Each of two cleaning rollers in a floor robot is turned through a plug fixed inside its aluminium tube, and must slide off its driver endwise without tools. The tube's bore is 42 mm.

The driver is fixed to the motor's side. It has a 13 mm hub and four radial fins at 90°, 2.2 mm thick at the end nearer the tube's mouth and 1.9 at the inner end, reaching to 36.9 mm in diameter. With the roller in place the fins start from a disc 22.5 mm inside the tube's end, and stop 35.5 mm inside it. The fins also centre the roller. Torque is 1 N m, with peaks of 2 N m, at 700 rpm. Water and grit get everywhere, and the tube behind the plug should stay dry. At 1,500 robots a year, 3,000 are needed.

The plug is a cup, closed toward the inside of the tube so that water stops there. Glass-filled nylon, moulded, forms the cup and its driving ribs in one piece.

Its outside tapers from 41.96 mm at the closed end to 41.68 at the mouth. The closed end centres it in the 42 mm bore, and the taper leaves room for adhesive.

Inside, each fin enters between a pair of ribs 1.6 mm thick. The gap is 2.3 mm at the floor and opens to about 2.55 at the mouth through 0.55° of draft, which matches the narrowing fin. That leaves almost 0.2 mm on each side, so the roller slides on easily. The ribs also centre the roller: it can shift only 0.2 mm across a fin before a rib stops it, while the cup's wall lies about 0.3 mm outside the fins' tips.

At 2 N m and a mean radius of about 12.7 mm, each fin presses with 2 / (4 × 0.0127) = 39 N. Spread over some 140 mm² of rib, that is 0.3 MPa.

CAD program (build123d, mm):

```python
"""Drive plug. z = 0 is its closed end, 38 inside the tube's end; z runs toward that end."""

from build123d import *

ON_FLOOR = (Align.CENTER, Align.CENTER, Align.MIN)
CORE_D = 46
CORE_WALL = 2
FIN = 2.2
FINS = 4
CORE_BORE, PLUG_LENGTH = CORE_D - 2 * CORE_WALL, 15


def plug_cup():
    """Bonded into the roller's core; closed at z = 0."""
    with BuildPart() as cup:
        Cone(CORE_BORE / 2 - 0.02, CORE_BORE / 2 - 0.16, PLUG_LENGTH, align=ON_FLOOR)
        with Locations((0, 0, 2.2)):
            Cone(CORE_BORE / 2 - 2.4, CORE_BORE / 2 - 2.2, PLUG_LENGTH - 2.2, align=ON_FLOOR, mode=Mode.SUBTRACT)
    return cup.part


with BuildPart() as plug:
    add(plug_cup())
    with BuildSketch(Plane.XY.offset(2)):
        with PolarLocations(13.4, FINS):  # a pair of ribs for each fin of the driver
            with GridLocations(0, FIN + 1.7, 1, 2):
                Rectangle(13, 1.6)
    extrude(amount=PLUG_LENGTH - 2, taper=0.55)

result = plug.part
```
